The wall between an electric motor and its gear housing. Origin: motor axis, gear-side face; z runs into the motor.
- Gear housing: 65 bore around z 0 to 4.5, end face at z 4.5, sealed by a 1 mm O-ring cord; four M4 screws on a 56 circle, turned 6°, reaching z 6.7.
- Motor tube: 79 bore, 83 outside, end at z 7.
- Ball bearing 22 × 7 at z 6.2 to 13.2, held both ways against up to 136 N; the shaft passes through.
- Two 5 m6 axles pressed in at (8.30, 13.64) and (-11.24, 12.08), up to 250 N each.
- Four M4 countersunk tie screws on a 73 circle, heads sunk under the face at z 4.5, in 5 mm sleeves from z 8.75.
- Live winding, 400 V, from z 9.2, radius 21 to 33. A polyester film, 29 inside and 72 outside, lies in front of it at z 8.5 to 8.75.
- 5,000 a year.

Bearing and tube must share one axis, so the shield is an A380 die casting whose seat and spigot are turned in one chucking. The seat is 22.02, with a shoulder in front and a circlip groove behind to hold the bearing both ways. The spigot is 78.96.

The 64.85 register leaves 0.15 mm in the housing, because the axles do the locating. Its groove squeezes the O-ring by about 22%.

The web is 4.5 mm thick and dished, 4.7 mm short of the winding. The bearing hub stands up inside the winding's ring, which saves length. Six millimetres of axle would break through the web, so bosses rise to z 8.5. Lugs of the same height give the housing screws 6.7 mm of thread instead of 4.5. The lugs end only 0.7 mm from the live winding, and the bosses and the dish's rim about 2.2 mm. That is too little air for 400 V, so the film between them is the insulation and must never be left out.

The countersinks are cored and lie just outside the register, so they do not cut into it. Gaps in the spigot clear the tie screws' sleeves.

CAD program (build123d, mm):

```python
"""Front shield."""

from functools import cache
from math import acos, atan2, cos, degrees, hypot, radians, sin, tan
from build123d import *

UP = (Align.CENTER, Align.CENTER, Align.MIN)
STOCK = 0.3  # on cast faces that are machined
OFFSET = 5
REGISTER_D = 65
REGISTER_L = 4.5
POST_D = 9
SCREW_PCD = 56
SCREW_TURN = 6
STAGES = [(0.5, 12, 48, 20), (0.7, 16, 40, 0), (0.8, 14, 35, 0), (0.8, 15, 36, 0)]  # module, pinion, wheel, helix
AXLE_DEPTH = 6
AXLE_B_R = 16.5
AXLE_CORE = 3.5
AXLE_DRILL = 4.8
AXLE_SEAT = 4.98
REAM_ROOM = 0.7
MOTOR_D = 83
FRONT_RIM = 2.5
TIE_PCD = 73
SPIGOT_D = 78.96
SPIGOT_L = 3
REGISTER_FIT = 64.85
GLAND_D = 63.45
GLAND_AT = 1.3
GLAND_W = 1.5
TIE_HOLE = 4.3
TIE_SINK = 7.8
SINK_DEEP = 0.5
BEARING_W = 7
SEAT_D = 22.02
SHIELD_HUB, FRONT_HUB, FRONT_SEAT, FRONT_HOLE, DISH_D, BOSS_TOP = 28, 16, 6.2, 19, 59, 8.5
CLIP_GROOVE, CLIP_W = 23, 1.1  # DIN 472 22 x 1
NOTCH_W = 5
CLIP_AT = FRONT_SEAT + BEARING_W  # along the front shield


def polar(r, angle, about=(0, 0)):
    return about[0] + r * cos(radians(angle)), about[1] + r * sin(radians(angle))


def four(circle, start=0):
    return [polar(circle / 2, start + 90 * k) for k in range(4)]


def heading(a, b):
    return degrees(atan2(b[1] - a[1], b[0] - a[0]))


def corner(a, b, c):
    """The angle between a triangle's sides a and b."""
    return degrees(acos((a * a + b * b - c * c) / (2 * a * b)))


CENTRES = [m * (z1 + z2) / 2 / cos(radians(helix)) for m, z1, z2, helix in STAGES]
MOTOR = (0, 0)
AXLE_A = polar(CENTRES[0], corner(CENTRES[0], OFFSET, CENTRES[3]) - 90)
AXLE_B = polar(AXLE_B_R, heading(MOTOR, AXLE_A) + corner(CENTRES[0], AXLE_B_R, CENTRES[1]))
SCREWS = four(SCREW_PCD, SCREW_TURN)
TIES = four(TIE_PCD)


def turned(profile, rounds=(), radius=1, at=(0, 0), mode=Mode.ADD):
    """Revolves (radius, z) points about z; those numbered in rounds are filleted."""
    with BuildSketch(Plane.XZ, mode=Mode.PRIVATE) as section:
        Polygon(*profile, align=None)
        if rounds:
            fillet([section.vertices().sort_by_distance((*profile[k], 0))[0] for k in rounds], radius)
    add(Pos(*at) * Solid.revolve(section.sketch.face(), 360, Axis.Z), mode=mode)


def peg(d, start, end, draft=0, at=(0, 0), mode=Mode.ADD):
    """A round boss or hole: d across at its end, and wider toward its start by the draft."""
    wide = d / 2 + abs(end - start) * tan(radians(draft))
    turned([(0, start), (wide, start), (d / 2, end), (0, end)], at=at, mode=mode)


def point_l(d, point=140):
    return d / 2 / tan(radians(point / 2))


def drilled(d, start, end, at=(0, 0), point=140):
    """A blind hole that ends in the drill's point."""
    cone = point_l(d, point) * (1 if end > start else -1)
    turned([(0, start), (d / 2, start), (d / 2, end), (0, end + cone)], at=at, mode=Mode.SUBTRACT)


def roots(builder, z, inside, outside):
    """The edges of the floor at z that lie between two radii."""
    floors = builder.faces().filter_by(Plane.XY).filter_by_position(Axis.Z, z - 0.01, z + 0.01)
    return [e for e in floors.edges() if inside < hypot((e @ 0.5).X, (e @ 0.5).Y) < outside]


def make_ring(bore, outside, length):
    with BuildPart() as ring:
        Cylinder(outside / 2, length, align=UP)
        Hole(bore / 2)
    return ring.part


@cache
def front_shield_casting():
    # Dished toward the gears, to make room for the winding's head
    web, plate, s = REGISTER_L, REGISTER_L + FRONT_RIM, STOCK
    register, rim, spigot, lip = REGISTER_FIT / 2 + s, MOTOR_D / 2 + s, SPIGOT_D / 2 + s, plate + SPIGOT_L
    with BuildPart() as casting:
        turned([(FRONT_HOLE / 2 - 0.3, -s), (register, -s), (register + 0.15, web - s), (rim, web - s), (rim + 0.1, plate + s),
                (spigot + 0.1, plate + s), (spigot, lip), (spigot - 3, lip), (spigot - 3.3, plate), (DISH_D / 2 + 0.3, plate), (DISH_D / 2, web),
                (SHIELD_HUB / 2 + 0.5, web), (SHIELD_HUB / 2, FRONT_HUB), (SEAT_D / 2 - s, FRONT_HUB), (SEAT_D / 2 - s - 0.5, FRONT_SEAT + s),
                (FRONT_HOLE / 2 + 0.1, FRONT_SEAT + s)], [8])
        with BuildSketch(Plane.XY.offset(web)):  # a lug for each pair of screws
            for screw, tie in zip(SCREWS, TIES):
                SlotCenterPoint((Vector(screw) + Vector(tie)) / 2, tie, 9)
            Circle(SPIGOT_D / 2 - 0.5, mode=Mode.INTERSECT)
        extrude(amount=BOSS_TOP - web, taper=5)
        for at in (AXLE_A, AXLE_B):
            peg(POST_D, web, BOSS_TOP, 3, at)
        fillet(roots(casting, web, SHIELD_HUB / 2, DISH_D / 2 + 1), 0.8)
        with BuildSketch(Plane.XY.offset(BOSS_TOP)):  # gaps in the spigot for the tie screws' sleeves
            with PolarLocations(TIE_PCD / 2, 4):
                Rectangle(10, NOTCH_W + 1)
        extrude(amount=SPIGOT_L, taper=-5, mode=Mode.SUBTRACT)
        for at in (AXLE_A, AXLE_B):
            peg(AXLE_CORE, -s, AXLE_DEPTH - 1, 3.5, at, Mode.SUBTRACT)
        for at in SCREWS:
            peg(2.5, BOSS_TOP, -s, 2, at, Mode.SUBTRACT)
        r, cone = TIE_SINK / 2, REGISTER_L + SINK_DEEP
        for at in TIES:  # cored countersinks keep the heads under the joint face and leave the register whole
            turned([(0, -s), (r, -s), (r, cone), (r - 1.9, cone + 1.9), (0, cone + 1.9)], at=at, mode=Mode.SUBTRACT)
    return casting.part


plate, register, rim, spigot = REGISTER_L + FRONT_RIM, REGISTER_FIT / 2, MOTOR_D / 2, SPIGOT_D / 2
lip, seat = plate + SPIGOT_L, SEAT_D / 2
with BuildPart() as shield:
    add(front_shield_casting())
    turned([(0, 0), (register - 0.3, 0), (register, 0.5), (register, REGISTER_L), (rim, REGISTER_L), (rim, plate), (spigot, plate),
            (spigot, lip - 0.3), (spigot - 1, lip + 0.7), (spigot - 1, FRONT_HUB), (seat + 0.3, FRONT_HUB), (seat, FRONT_HUB - 0.3),
            (seat, FRONT_SEAT), (0, FRONT_SEAT)], mode=Mode.INTERSECT)
    add(Pos(Z=GLAND_AT) * make_ring(GLAND_D, REGISTER_D, GLAND_W), mode=Mode.SUBTRACT)
    peg(CLIP_GROOVE, CLIP_AT, CLIP_AT + CLIP_W, mode=Mode.SUBTRACT)
    for at in (AXLE_A, AXLE_B):
        peg(AXLE_SEAT, 0, AXLE_DEPTH, at=at, mode=Mode.SUBTRACT)
        drilled(AXLE_DRILL, 0, AXLE_DEPTH + REAM_ROOM, at)
    with Locations(SCREWS):
        Hole(2)  # M4
    with Locations(TIES):
        Hole(TIE_HOLE / 2)

result = shield.part
```
